We need the top of the suction head that dries the floor behind a scrubbing robot; 300 a year. It closes the chamber between two rubber blades and carries everything on the head.

Datum: floor level under the middle of the drive axle, x to the rear.
- Blade tops: 45 mm above the floor, ends at y ±300.
- Rear blade seat: arc of radius 465, rearmost at x 374. Blade and clamp add 5.5 mm behind it.
- Front blade seat: arc of radius 640, rearmost at x 328. Blade and clamp add 4.5 mm ahead of it.
- Suction pipe: 38 outside, 35 bore, upright at x 351, y 0.
- Carrier: a flat foot lying on top, clamped by M8 studs at x 252, y ±150.
- Wall rollers: 30 across, on M6 axles at x 238, y ±303.

A snagged tip sees 150 N to the rear. Dirty water and detergent are constant.

Everything here lies on one level, so a flat plate does the job: 4 mm stainless 304, laser-cut, with no forming tool. Stainless suits the dirty water; it is powder coated after welding, with the nuts' threads and the roller axles' holes plugged. A coat of 0.08 mm would narrow those 6.1 mm holes to 5.94 mm, and an M6 thread may measure 5.97 mm.

The edges follow the blade seats, 8 mm outside the rear one and 7 mm outside the front one. That covers the blades and their clamping strips with about 2.5 mm to spare; the heads of the clamps' thumb screws, 3.5 mm high, stand out 1 mm beyond the plate.

The studs lie ahead of this crescent, so two tabs 44 mm wide reach forward to x 238. Their 10.5 mm holes take M8 weld nuts. Two small ears carry the roller axles in 6.1 mm holes and end at y ±316, inside the rollers' edge at 318.

The suction hole is 35 mm, equal to the pipe's bore, so the pipe stands on the plate with no step inside.

At the tab's outer edge, y 172, the plate is 52 mm wide. The tip load gives 150 × 131 / (4 × 52² / 6) = 11 MPa, so 4 mm is ample.

The part in build123d (millimetres):

```python
"""Squeegee beam."""

import math
from build123d import *

SIDES = (-1, 1)
PLATE = 4
SHEET = 3
WELD_NUT_HOLE = 10.5
REAR_BLADE = (374, 465)
FRONT_BLADE = (328, 640)
BLADE_H = 45
CARRIER_X = (238, 277)
KNOB_AT = (252, 150)
ROLLER_AT = (238, 303)
SUPPORT_AT = (254, 90)
SUPPORT_R = 20
SUPPORT_Z = SUPPORT_R + 3  # axle height of the carrier's own support wheels, which this plate doesn't carry; the blades fold over by 3 before they bear
PORT_X = 351
SUCTION_D = 38


def sin(degrees):
    return math.sin(math.radians(degrees))


def tan(degrees):
    return math.tan(math.radians(degrees))


def outline(*corners):
    """A face through corners (u, v) or (u, v, radius)."""
    points, edges, ends = [Vector(*c[:2]) for c in corners], [], []
    for k, (corner, p) in enumerate(zip(corners, points)):
        if len(corner) > 2 and corner[2]:
            back, on = (points[k - 1] - p).normalized(), (points[(k + 1) % len(points)] - p).normalized()
            half, r = back.get_angle(on) / 2, corner[2]
            ends.append((p + back * (r / tan(half)), p + (back + on).normalized() * (r / sin(half) - r), p + on * (r / tan(half))))
        else:
            ends.append((p,))
    for here, there in zip(ends, ends[1:] + ends[:1]):
        if len(here) > 1:
            edges.append(Edge.make_three_point_arc(*here))
        if (there[0] - here[-1]).length > 1e-6:
            edges.append(Edge.make_line(here[-1], there[0]))
    face = Face(Wire(edges))
    return face if face.normal_at().Z > 0 else -face


def rect(u0, v0, u1, v1, r=0):
    return outline((u0, v0, r), (u1, v0, r), (u1, v1, r), (u0, v1, r))


def window(u, v, width, height, r=0):
    return rect(u - width / 2, v - height / 2, u + width / 2, v + height / 2, r)


def aim(point, way, x_dir=None):
    """A place at a point, its z along way."""
    return Plane(point, x_dir=x_dir, z_dir=way).location


def drill(places, diameter, depth, above=2):
    """Holes that go down from each place, in the part being built."""
    add([Solid.make_cylinder(diameter / 2, depth + above, Plane(p).offset(-depth)) for p in places], mode=Mode.SUBTRACT)


def disc(u, v, diameter):
    return Face(Wire.make_circle(diameter / 2, Plane((u, v, 0))))


def pivots(points, half):
    return [aim((x, s * half, z), (0, s, 0), (1, 0, 0)) for x, z in points for s in SIDES]


BEAM_TOP = BLADE_H + PLATE
KNOBS = [Pos(KNOB_AT[0], s * KNOB_AT[1], BEAM_TOP + SHEET) for s in SIDES]
ROLLER_AXLES = [*(Pos(ROLLER_AT[0], s * ROLLER_AT[1], BEAM_TOP) for s in SIDES), *pivots([(SUPPORT_AT[0], SUPPORT_Z)], SUPPORT_AT[1])]

with BuildPart() as beam:
    with BuildSketch(Plane.XY.offset(BLADE_H)):
        add(disc(REAR_BLADE[0] - REAR_BLADE[1], 0, 2 * REAR_BLADE[1] + 16))
        add(disc(FRONT_BLADE[0] - FRONT_BLADE[1], 0, 2 * FRONT_BLADE[1] - 14), mode=Mode.SUBTRACT)
        add(rect(0, -ROLLER_AT[1], 400, ROLLER_AT[1]), mode=Mode.INTERSECT)
        for s in SIDES:
            add(window(CARRIER_X[0] + 45, s * KNOB_AT[1], 90, 44, 12))
            add(window(ROLLER_AT[0] + 8, s * (ROLLER_AT[1] - 2), 42, 30, 13))
    extrude(amount=PLATE)
    drill([Pos(PORT_X, 0, BEAM_TOP)], SUCTION_D - 3, 5)
    drill(KNOBS, WELD_NUT_HOLE, 9)
    drill(ROLLER_AXLES[:2], 6.1, 5)

result = beam.part
```
